At a robot's elbow a cast plate swings freely on the outside of the lower arm. It needs an axle that is exactly in line with the elbow's drive.

Measure outward from the arm's machined face. The face has a 112 H7 pilot bore on the elbow axis and eight M6 threads, 15 mm deep, on a 132 mm circle. The plate turns from 13 mm outward. Inside it sit a lip seal for a 40 mm shaft, from 13 to 20 mm, and two 30206 taper roller bearings of 30 mm bore, set back to back with a spacer between their inner rings. The inner rings' outer ends lie at 22 and 58.65 mm. A bought M30 × 1.5 lock nut, 10.7 mm wide, clamps them. The plate's end cap begins at 72 mm.

When an end stop bends, the axle sees up to 13 kN across it and 0.3 kN m at 22 mm. 300 a year.

The bearings fix a 30 mm journal, and the worst bending is where it begins, at 22 mm: 0.3 kN m on 2650 mm³ is 113 MPa. 42CrMo4 carries that with plenty in hand, also with the notch of the shoulder.

A flange 150 mm across and 12 mm thick spreads the load over the eight screws. Their heads are sunk 6.5 mm, because the plate turns only 1 mm above the flange. Behind it a ring-shaped spigot of 111.96 mm, 6 mm long, centres the stub in the arm's pilot.

Outward follow a 40 mm journal for the seal, whose end is the shoulder for the first bearing, then the seat at 29.99 mm. The inner rings must slide on, since the nut draws them against the spacer. The seat ends 1 mm short of the second ring's outer end, so the nut clamps the ring and not the shaft. The M30 × 1.5 thread runs out to 71.5 mm, just inside the cap. The stub is turned from a sawn blank, its journals are ground, and it is blackened.

CAD program (FreeCAD, mm):

```python
"""Elbow stub. Z points outward along the elbow axis; the arm's machined face lies at z = 134."""

import math
import FreeCAD as App
import Part
from FreeCAD import Vector

LEAD = 0.5  # lead-in of bores and shaft ends

M6_D = 6
M6_CLEAR = 6.6  # clearance hole
M6_HEAD = 10  # ISO 4762 head

HUB_BEARING_BORE, HUB_BEARING_WIDTH = 30, 17.25  # 30206
HUB_CLIP_SLOT = 2.15  # DIN 472
HUB_SEAL_BORE = 40
STUB_Z, STUB_PILOT, STUB_FLANGE = 134, 112, (150, 12)
STUB_BOLT_COUNT, STUB_BOLT_PCD, STUB_BOLT_START = 8, 132, 22.5
PLATE_CLIP_Z = 173.25


def bolt_circle(count, pcd, start, z):
    """The centres of a bolt circle at height z."""
    angles = [math.radians(start + i * 360 / count) for i in range(count)]
    return [Vector(pcd / 2 * math.cos(a), pcd / 2 * math.sin(a), z) for a in angles]


def broken(*points):
    """A turned profile through (r, z); a third number chamfers that corner."""
    line = []
    for before, (r, z, *edge), after in zip(points[-1:] + points, points, points[1:] + points):
        if not edge:
            line.append((r, z))
            continue
        for other in (before, after):
            run = math.hypot(other[0] - r, other[1] - z)
            line.append((r + (other[0] - r) * edge[0] / run, z + (other[1] - z) * edge[0] / run))
    return tuple(line)


def turned(points):
    """A body of revolution about Z."""
    outline = [Vector(r, 0, z) for r, z in points]
    face = Part.Face(Part.makePolygon(outline + outline[:1]))
    return face.revolve(Vector(0, 0, 0), Vector(0, 0, 1), 360)


def sunk(d, deep, top):
    """A plain hole or counterbore with a flat floor."""
    return Part.makeCylinder(d / 2, deep, top, Vector(0, 0, -1))


STUB_TOP = STUB_Z + STUB_FLANGE[1]
HUB_CONES = (PLATE_CLIP_Z - HUB_BEARING_WIDTH, PLATE_CLIP_Z + HUB_CLIP_SLOT + HUB_BEARING_WIDTH)  # the two inner rings' backs
STUB_THREAD = 30
STUB_END = 205.5
STUB_SPIGOT, STUB_SEAT, STUB_SEAT_END = STUB_PILOT - 0.04, HUB_BEARING_BORE - 0.01, HUB_CONES[1] - 1  # the spigot centres the plate on the elbow's drive; g6: the cones slide on, and the nut clamps them
STUB_PROFILE = broken((0, STUB_Z), (STUB_PILOT / 2 - 8, STUB_Z), (STUB_PILOT / 2 - 8, STUB_Z - 6), (STUB_SPIGOT / 2, STUB_Z - 6, LEAD), (STUB_SPIGOT / 2, STUB_Z),
                      (STUB_FLANGE[0] / 2, STUB_Z, LEAD), (STUB_FLANGE[0] / 2, STUB_TOP, 1), (HUB_SEAL_BORE / 2, STUB_TOP), (HUB_SEAL_BORE / 2, HUB_CONES[0], 1),
                      (STUB_SEAT / 2, HUB_CONES[0]), (STUB_SEAT / 2, STUB_SEAT_END - 1), (STUB_THREAD / 2, STUB_SEAT_END), (STUB_THREAD / 2, STUB_END, 1), (0, STUB_END))

stub = turned(STUB_PROFILE)
for top in bolt_circle(STUB_BOLT_COUNT, STUB_BOLT_PCD, STUB_BOLT_START, STUB_TOP):
    stub = stub.cut(sunk(M6_CLEAR, STUB_FLANGE[1], top))
    stub = stub.cut(sunk(M6_HEAD + 1, M6_D + 0.5, top))

result = stub
Part.show(result)
```
